Every arm of our six-rotor drone ends in a white lamp, and this part covers it. We need 1800 a year.

Measure from the lamp's axis and the flat end face of its holder. The holder is 49 mm across. A recess in its face, 47 mm across and 0.8 deep, takes a flat rubber gasket 1 mm thick, 26 mm inside and 46.6 outside. Four M2.5 threads lie 18 mm from the axis, at 45° to the vertical. The LED board is 24 mm across, and its top stands 0.8 mm proud of the face.

The light must show ahead and to all sides. The lamp is rained on, sprayed with wash water, left in the sun at up to 40 °C, and shaken by a rotor at up to 67 Hz.

The cover has to be clear, stand spray and shaking, and press a gasket evenly, 1800 times a year. I mould it in UV-stabilised polycarbonate, since the plain grade yellows and grows brittle in the sun, in a polished tool.

It is a dome 48 mm across and 23 high with 2 mm walls. At 48 mm its rim lands on the holder just outside the 47 mm recess. That stops the squeeze at 0.2 of the gasket's 1 mm. The screws are turned only until the rim lands: driven harder, their heads can crack the polycarbonate.

The four screws sit in notches 6.4 mm wide, on seats 3 mm thick, so their heads stay outside the sealed room. The walls round the notches come in to 12.8 mm from the axis, which clears the board by 0.8.

A hood hangs from the lower edge, to 41 mm below the axis. It is cored out separately, so the dome's wall and its seal run unbroken behind it. The dome leans in by 4°, and hood and notches have 1.5° of draft. The gate is at the rim, out of the light.

The part in CadQuery (millimetres):

```python
"""Lamp lens. z = 0 is the holder's end face; z runs outward along the lamp's axis, and -y is down."""

import math
import cadquery as cq


def sin(degrees):
    return math.sin(math.radians(degrees))


def cos(degrees):
    return math.cos(math.radians(degrees))


def polar(radius, degrees):
    return radius * cos(degrees), radius * sin(degrees)


def ring_of(count, radius, start=0):
    return [polar(radius, start + 360 * k / count) for k in range(count)]


CLEAR = {2.5: 2.9, 3: 3.4, 4: 4.5, 5: 5.5}
MOULD_DRAFT = 1.5
LENS_SCREW_R = 18
LENS_SCREWS = ring_of(4, LENS_SCREW_R, 45)
LENS_D, LENS_H, LENS_WALL, LENS_SEAT_T, LENS_NOTCH_W = 48, 23, 2, 3, 6.4
HOOD_W, HOOD_DROP, HOOD_H = 17, 41, 13


def lens_body(inset=0):
    """The lens as a solid; with inset, the rooms inside it. The dome's wall runs all round the lamp; the hood is cored out on its own, outside the seal."""
    hood_top = -LENS_D / 2 - 0.5 if inset else 0
    hood_length = HOOD_DROP - inset + hood_top
    dome = (
        cq.Workplane("XY")
        .circle(LENS_D / 2 - inset)
        .extrude(LENS_H - inset, taper=4)
        .faces(">Z")
        .edges()
        .fillet(9 - inset)
    )
    hood_outline = cq.Sketch().rect(HOOD_W - 2 * inset, hood_length).vertices().fillet(6 - inset)
    hood = (
        cq.Workplane("XY", origin=(0, hood_top - hood_length / 2, 0))
        .placeSketch(hood_outline)
        .extrude(HOOD_H - inset, taper=MOULD_DRAFT)
        .faces(">Z")
        .edges()
        .fillet(3 - inset)
    )
    notch_w = LENS_NOTCH_W + 2 * inset
    notch = (
        cq.Workplane("XY", origin=(LENS_SCREW_R + 10, 0, 0 if inset else LENS_SEAT_T))
        .slot2D(20 + notch_w, notch_w)
        .extrude(LENS_H, taper=-MOULD_DRAFT)
    )
    body = dome.union(hood)
    for angle in (45, 135, 225, 315):
        body = body.cut(notch.rotate((0, 0, 0), (0, 0, 1), angle))
    return body


screw_holes = cq.Workplane("XY").pushPoints(LENS_SCREWS).circle(CLEAR[2.5] / 2).extrude(LENS_SEAT_T)
lens = lens_body().cut(lens_body(LENS_WALL)).cut(screw_holes)

result = lens
```
